The hose of a pool cleaner must turn freely on the head while 1.3 bar of water flows through the joint. This part is the turning half.
- Datum: the swivel's axis, z outward toward the hose.
- Bearing: 30 x 42 x 7 mm with plastic races, from z -2.2 to 4.8. Its outer ring is held in a fixed cup.
- Cup: floor at z -6. Below it a bore of 24.5 mm, narrowing by 0.6 degrees a side, runs down to about z -35. Leakage may escape under the bearing.
- Cap over the bearing: a 29.3 mm hole, up to z 9.
- Hose spigot: 29 mm outside, about 23 mm bore, joined at z 21 and bent 23.5 degrees from the axis.
- Loads: 50 N of hose pull along the spigot, and the water's push outward.
- Up to 1.2 l/s, sun and chlorine; 30,000 a year.

Water pushes this hub outward with π × 12.25² × 0.13 = 61 N, and the hose adds 46 N along the axis. A flange 3.2 mm thick below the bearing passes that 107 N to the inner ring. It clears the cup's floor by 0.6 mm.

The hose also pulls sideways, with 20 N. One narrow bearing would tilt under that, so a nose 20.6 mm long runs in the cup's bore with 0.1 mm of gap all round. The pull acts 19.7 mm above the bearing's middle, and the nose's tip lies 26.7 mm below it. So the tip stops the tilt with 20 × 19.7 / 26.7 = 15 N, and the bearing carries 20 + 15 = 35 N sideways. The nose also acts as the seal. A little water leaks past, but no rubber brakes the swivel. The nose has the same draft as the bore, so the gap stays even.

The bearing's seat tapers from 30.1 to 29.9 mm for a light press. At the top the pipe is cut at half the bend's angle, with a shallow conical recess that centres the spigot for welding. It is moulded in ASA, with two cores meeting at the 20.3 mm waist of the bore.

CAD program (build123d, mm):

```python
"""Swivel hub. Its origin is the middle of the swivel; the water presses its flange against the bearing. Its long nose runs in the cup as a gap seal, and keeps the hose's side pull from tilting the hub."""

import math
from build123d import *

DRAFT = 0.6
SWIVEL_BEARING_BORE = 30
SWIVEL_BEARING_W = 7
SWIVEL_BEARING_Z = -2.2
SWIVEL_FLOOR, SWIVEL_NOSE, SWIVEL_BORE_R, SWIVEL_PLAY = -6, -26, 12.25, 0.1
BEND = 23.5
ELBOW_KINK = 21
ELBOW_R = 14.5


def lean(height, angle=DRAFT):
    return height * math.tan(math.radians(angle))


def outline(*runs):
    """A closed face through points; a list of points among them is a smooth curve, and a point's third number is the radius of its corner."""
    ends = [(r[0], r[-1]) if isinstance(r, list) else (r[:2], r[:2]) for r in runs]
    with BuildSketch() as face:
        with BuildLine():
            for run, (_, end), (start, _) in zip(runs, ends, ends[1:] + ends[:1]):
                if isinstance(run, list):
                    Spline(*run)
                if math.dist(end, start) > 1e-6:
                    Line(end, start)
        make_face()
        for x, y, radius in (r for r in runs if isinstance(r, tuple) and len(r) == 3):
            fillet(face.vertices().sort_by_distance((x, y))[0], radius)
    return face.sketch


def turned(*profile, on=Plane.XY, mode=Mode.ADD):
    """Revolves a profile of (radius, height) about the z axis of a plane."""
    on = Plane(on) if isinstance(on, Location) else on
    return revolve(Plane(on.origin, on.x_dir, -on.y_dir) * outline(*profile), Axis(on.origin, on.z_dir), mode=mode)


def mitre_cut(kink, upper, r, mode=Mode.SUBTRACT):
    """Cuts a pipe off at the mitre of a bend; a low cone on the upper pipe locates it for welding."""
    if upper:
        return turned((0, -1.2), (r - 0.55, -1.2), (r - 0.05, 0), (40, 0), (40, -30), (0, -30), on=kink * Rot(BEND / 2, 0, 0), mode=mode)
    return turned((0, -1.3), (r - 0.5, -1.3), (r, 0), (40, 0), (40, 30), (0, 30), on=kink * Rot(-BEND / 2, 0, 0), mode=mode)


seat, flange, root = SWIVEL_BEARING_BORE / 2 + 0.05, SWIVEL_FLOOR + 0.6, SWIVEL_BORE_R - SWIVEL_PLAY
tip, top = root - lean(SWIVEL_FLOOR - SWIVEL_NOSE), SWIVEL_BEARING_Z + SWIVEL_BEARING_W
with BuildPart() as part:
    turned((10.4, SWIVEL_NOSE), (tip - 0.4, SWIVEL_NOSE), (tip, SWIVEL_NOSE + 0.6), (root, flange), (seat + 1.7, flange), (seat + 1.65, SWIVEL_BEARING_Z), (seat, SWIVEL_BEARING_Z), (seat - 0.085, top - 0.3), (ELBOW_R, top + 0.8),
           (ELBOW_R - 0.3, ELBOW_KINK + 4), (11.9, ELBOW_KINK + 4), (11.6, -3.5), (10.15, -5))
    mitre_cut(Pos(0, 0, ELBOW_KINK), False, ELBOW_R - 1.3)

result = part.part
```
